Please draw the small distance piece for our belt tensioner. An eye bolt pulls the idler's axle rearward, and its nut bears on the upturned tab of a 4 mm stainless bracket. Your piece sits between bracket and eye, round the axle's end.

Measure from the bracket's outer face. The 10 mm axle end passes through a 10.5 mm wide slot in the bracket and stands up to 5 mm proud. The eye is 7 mm wide and 14 mm across. An M6 screw goes through it into the axle and clamps eye, your piece and bracket together. The nut is M6, 11.5 mm across corners, and the tab is flat only from 4 mm upward; below that is the bend. The piece slides along the slot during tensioning. Wet and gritty; 800 a year.

Two things set the length. The nut must sit on the flat of the tab: 4 mm plus half of 11.5 mm puts the eye bolt's axis at least 9.8 mm up, and half the eye's width is 3.5 mm, so the collar must be 6.3 mm or longer. And the axle's end, 5 mm proud, must not touch the eye, or the screw would clamp on the axle and leave the bracket loose. At 6.5 mm both hold, with 1.5 mm left above the axle.

The outside is 16 mm, which bridges the 10.5 mm slot and, inside its chamfers, bears on about 2.3 mm on each side. The 10.2 mm bore slips over the axle by hand.

It is turned from stainless 303 bar: drilled, parted off and faced. The steel matches the bracket, takes the screw's clamping force and cuts freely. The 0.3 mm outer chamfers keep its edges from scraping as it slides.

CAD program (build123d, mm):

```python
"""Tensioner collar."""

from build123d import *

EDGE = 0.5  # default chamfer, not used here: the collar's are all 0.3
AXLE_SPIGOT = (10, 12)
TUG_COLLAR_D = 16
TUG_COLLAR = 6.5


def half_section(outside, inside=None):
    """Section of a turned piece, from its outside and its bore as (diameter, z), both rising in z."""
    inside = inside or [(0, outside[0][1]), (0, outside[-1][1])]
    with BuildSketch(Plane.XZ) as section:
        Polygon(*[(d / 2, z) for d, z in outside + inside[::-1]], align=None)
    return section.sketch


def bar(d, z0, z1, edge=EDGE):
    """Outside of a plain round length with chamfered ends."""
    return [(d - 2 * edge, z0), (d, z0 + edge), (d, z1 - edge), (d - 2 * edge, z1)]


def bore(d, z0, z1, edge=EDGE):
    """A plain bore with chamfered mouths."""
    return [(d + 2 * edge, z0), (d, z0 + edge), (d, z1 - edge), (d + 2 * edge, z1)]


TUG_SPACER = (bar(TUG_COLLAR_D, 0, TUG_COLLAR, 0.3), bore(AXLE_SPIGOT[0] + 0.2, 0, TUG_COLLAR, 0.3))
profile = TUG_SPACER

with BuildPart() as piece:
    revolve(half_section(*profile), Axis.Z)

result = piece.part
```
